This upright wall closes the right side of a tracked mower's chassis and carries a track gearmotor and a belt-shaft bearing; 200 are needed a year. Positions are y forward from the machine's rear face and z up from the ground.

The gearmotor has a 116 mm body centred at (420, 232) and four M10 bolts on a 76 mm radius. It brings 195 N·m, and a track pull of 2 kN acts 107 mm outside the wall. The bearing, at (1020, 355), has four M10 bolts on an 83 mm square and takes about 1 kN. A 50 mm square tube passes through at (1030, 215). The floor is at z 133, the control deck at z 440, and a guard frame's M10 screw at (39, 378). A rear panel, 2 mm thick, needs M8 fixings at z 152 and 323, 26 mm inboard of the wall's outer face. Belts between (672, 370) and (1020, 355) are reached from outside, behind a shield on M8 screws at (560, 262), (923, 286) and (932, 321). The battery space around (120, 233) needs air.

One flat wall can hold motor, bearing and tube in a single cut, so their positions come from the laser and not from a welding jig. I use 5 mm S235, which welds easily to the floor and cross tubes. At 195 N·m each motor bolt carries 195 / (4 × 0.076) = 640 N from the torque. In forward drive the track pulls rearward and down at about 45°, so on one bolt its 2000 / 4 = 500 N adds straight to that, which makes 1.14 kN across it. It also tilts the motor with 2000 × 0.107 = 214 N·m. Two of the bolts lie on the tilt's axis, so the other two take 214 / (2 × 0.076) = 1.4 kN each along their length. A tightened M10 of class 8.8 clamps with about 25 kN, so it holds both.

The motor hole is 116.6 mm, so the body passes through with 0.3 mm a side. At the front the plate rises to z 416 as a tower around the bearing. Between them the top edge drops to z 276, which opens the belts to a hand from outside. Three 10.5 mm holes take weld nuts for a shield over that gap.

The tube's opening is 51 mm square. A cold-formed 50 mm tube may measure 50.5 mm, so an opening of 50.2 mm would be 0.3 mm too tight. A tube of exactly 50 mm has 0.5 mm a side, and the weld bridges the gap.

The rear edge is folded inward to 42 mm overall. This flange stiffens the free edge and gives the panel's two weld nuts a flat seat. Ring-shaped slots within an 88 mm circle let air into the battery space.

The model, in build123d:

```python
"""Right side plate. X runs forward from the machine's rear face, Y up from the ground, Z outward from the wall's inner face."""

from math import cos, radians, sin, tan
from build123d import *

SIDES = (1, -1)  # right, left
CLEAR = {3: 3.4, 4: 4.5, 6: 6.6, 8: 9, 10: 11, 12: 13.5, 20: 21}
PILOT = {6: 8, 8: 10.5, 10: 12.5, 12: 14.8}  # thread size: the hole that centres a DIN 929 weld nut
HALF = 250
SIDE_T = 5
SKIN_T = 2
INSIDE = HALF - SIDE_T
BELLY_Z = 133
DECK_Z = 440
TUBE_A = 50
TUBE_Y = 1030
TUBE_Z = 215
TOWER_Y = (945, 1090)
TOWER_Z = 416
PANEL_SCREWS = [(s * 224, z) for s in SIDES for z in (152, 323)]
PANEL_FLANGE = 42
LOW_VENT = (120, 233)
VENT_R = 44
SHIELD_SCREWS = [(923, 286), (932, 321), (560, 262)]
SPROCKET_AT = (420, 232)
MOTOR_D = 116
MOTOR_BOLT_R = 76
MOTOR_BOLTS = [(MOTOR_BOLT_R * cos(radians(a)), MOTOR_BOLT_R * sin(radians(a))) for a in (45, 135, 225, 315)]
PIVOT_AT = (1020, 355)
UCF206 = (30, 108, 83, 13, 10)
EAR_BOLT = (39, 378)


def outline(points, plane=Plane.XY):
    """A face through corners (u, v) or (u, v, radius)."""
    corners, turns, edges = [Vector(*p[:2]) for p in points], [], []
    for k, (here, p) in enumerate(zip(corners, points)):
        back, on = ((corners[j % len(points)] - here).normalized() for j in (k - 1, k + 1))
        r, half = p[2] if len(p) > 2 else 0, radians(back.get_angle(on)) / 2
        turns.append([here + way * (r / tan(half)) for way in (back, on)] + [here + (back + on).normalized() * (r / sin(half) - r)] if r else [here] * 3)
    for (a, b, middle), following in zip(turns, turns[1:] + turns[:1]):
        if (a - b).length > 1e-6:
            edges.append(Edge.make_three_point_arc(a, middle, b))
        if (b - following[0]).length > 1e-6:
            edges.append(Edge.make_line(b, following[0]))
    face = Face(Wire(edges))
    return plane * (face if face.normal_at().Z > 0 else -face)


def folded(points, t, plane=Plane.XY, r=None):
    """The section of a bent sheet: one face runs through points, the metal lies to its left, r is the inside radius."""
    r = r or (t if t < 6 else t + 2)
    ways = [(Vector(*b) - Vector(*a)).normalized() for a, b in zip(points, points[1:])]
    near, far = [], []
    for p, a, b in zip(points, ways[:1] + ways, ways + ways[-1:]):
        turn, mitre = a.cross(b).Z, (a + b) * (t / (1 + a.dot(b)))
        radii = (0, 0) if abs(turn) < 1e-9 else (r + t, r) if turn > 0 else (r, r + t)
        near.append((*p, radii[0]))
        far.append((p[0] - mitre.Y, p[1] + mitre.X, radii[1]))
    return outline(near + far[::-1], plane)


def holes(points, d, plane=Plane.XY, depth=2000):
    with Locations(*[plane.location * Pos(*p) for p in points]):
        Hole(d / 2, depth)


def grille(at, r, rings, bars):
    """Concentric slots, crossed by bars at the given angles."""
    pitch = r / (rings + 0.3)
    with BuildSketch() as slots:
        with Locations(at):
            for k in range(rings):
                Circle(r - k * pitch)
                Circle(r - (k + 0.5) * pitch, mode=Mode.SUBTRACT)
            for angle in bars:
                Rectangle(3 * r, 6, rotation=angle, mode=Mode.SUBTRACT)
    return slots.sketch


def shifted(at, points):
    return [(at[0] + u, at[1] + v) for u, v in points]


def square(centres):
    return [(a * centres / 2, b * centres / 2) for a in SIDES for b in SIDES]


side = 1

rear = SKIN_T + 2 * SIDE_T
with BuildPart() as plate:
    with BuildSketch():
        add(outline([(rear, BELLY_Z), (960, BELLY_Z, 40), (TOWER_Y[1], 175, 20), (TOWER_Y[1], TOWER_Z), (TOWER_Y[0], TOWER_Z), (TOWER_Y[0], 336, 5),
                     (916, 336, 8), (905, 302, 10), (880, 276, 10), (560, 276, 20), (425, 415, 20), (400, DECK_Z, 15), (rear, DECK_Z)]))
        add(grille(LOW_VENT, VENT_R, 3, (0, 90)), mode=Mode.SUBTRACT)
        with Locations((TUBE_Y, TUBE_Z)):
            RectangleRounded(TUBE_A + 1, TUBE_A + 1, 6, mode=Mode.SUBTRACT)  # cold-formed tube may measure 0.5 over
    extrude(amount=SIDE_T)
    extrude(folded([(30, SIDE_T), (SKIN_T, SIDE_T), (SKIN_T, SIDE_T - PANEL_FLANGE)], SIDE_T, Plane.XZ.offset(-BELLY_Z)), amount=BELLY_Z - DECK_Z + 10)
    holes([SPROCKET_AT], MOTOR_D + 0.6)
    holes(shifted(SPROCKET_AT, MOTOR_BOLTS), CLEAR[10])
    holes([EAR_BOLT], PILOT[10])
    holes([(z, x - INSIDE) for x, z in PANEL_SCREWS if x > 0], PILOT[8], Plane.YZ, 10)
    if side > 0:
        holes([PIVOT_AT], 40)
        holes(shifted(PIVOT_AT, square(UCF206[2])), CLEAR[10])
        holes(SHIELD_SCREWS, PILOT[8])
    else:
        mirror(about=Plane.XY, mode=Mode.REPLACE)

result = plate.part
```
